Plug-in circuit cards in a small mobile robot are held by a connector at one edge; this part supports the other edge against shaking and hand pressure of about 10 N. It stands between two horizontal plates whose facing surfaces are 263.2 mm apart. There are four card positions, at 61, 123, 185 and 247 mm above the lower plate.

At each one an M3 x 30 screw comes in horizontally through a 1.6 mm card and a 24 mm spacer that bears on the part. Each plate has two 3.4 mm holes 12 mm apart, in a line parallel to the cards. That line lies 3.2 mm behind the spacers' bearing plane, and its midpoint is 5 mm further from the connectors than the card screws. We need one a year.

This is a straight strut with threads, so I saw it from 6.35 x 19.05 mm aluminium flat bar and leave the bar's faces as they come. Half the bar's thickness is 3.2 mm, which puts its front face on the spacers' plane.

Two M3 threads in each end, 9 mm deep and 12 mm apart, fix it to the plates and stop it turning. Four M3 cross threads take the cards. They sit 5 mm off the centreline, and the top one is 16 mm from the end, clear of the end threads. After card and spacer, each screw has 4.4 mm left to engage.

A 10 N push at mid-height, across the thin way and with free ends assumed, bends the bar 10 x 263³ / (48 x 69,000 x 406) = 0.14 mm. That is stiff enough for a card edge.

CAD program (CadQuery, mm):

```python
"""Card rail."""

import cadquery as cq

PLATE = 4.76
PITCH = {2: 0.4, 2.5: 0.45, 3: 0.5, 4: 0.7, 5: 0.8}
DECK_TOP = 57
ROD_PLATE_TOP = 325
ROD_PLATE_UNDER = ROD_PLATE_TOP - PLATE
SIDE_BOARD_Y = 51
SIDE_BOARD_W = 82
SLOTS = [304 - 62 * k for k in range(4)]
CARD_SIZE = (70, 60)
SOCKET_Y = SIDE_BOARD_Y + SIDE_BOARD_W / 2
SOCKET_REACH = 7.44
SOCKET_NOSE = 6
CARD_GAP = 2 * SOCKET_REACH - SOCKET_NOSE
CARD_Y = SOCKET_Y + CARD_GAP + CARD_SIZE[0] / 2
CARD_SCREW_Y = CARD_Y + 30
RAIL_T, RAIL_W, RAIL_Y, RAIL_SCREW = 6.35, 19.05, CARD_SCREW_Y + 5, 6


def tap(d, depth):
    """A blind thread, with the tap drill's run-out and point under it."""
    core, floor = (d - PITCH[d]) / 2, -depth - 3 * PITCH[d]
    return (
        cq.Workplane("XZ")
        .polyline([(0, 0), (d / 2, 0), (d / 2, -depth), (core, -depth), (core, floor), (0, floor - 0.6 * core)])
        .close()
        .revolve(360, (0, 0, 0), (0, 1, 0))
    )


length = ROD_PLATE_UNDER - DECK_TOP
rail = (
    cq.Workplane("XY")
    .box(RAIL_T, RAIL_W, length, centered=(True, True, False))
    .copyWorkplane(cq.Workplane("YZ", origin=(RAIL_T / 2, 0, 0)))
    .pushPoints([(CARD_SCREW_Y - RAIL_Y, z - DECK_TOP) for z in SLOTS])
    .hole(3)
)

top_tap = tap(3, 9)
bottom_tap = top_tap.rotate((0, 0, 0), (1, 0, 0), 180)
for y in (-RAIL_SCREW, RAIL_SCREW):
    rail = rail.cut(bottom_tap.translate((0, y, 0))).cut(top_tap.translate((0, y, length)))

result = rail
```
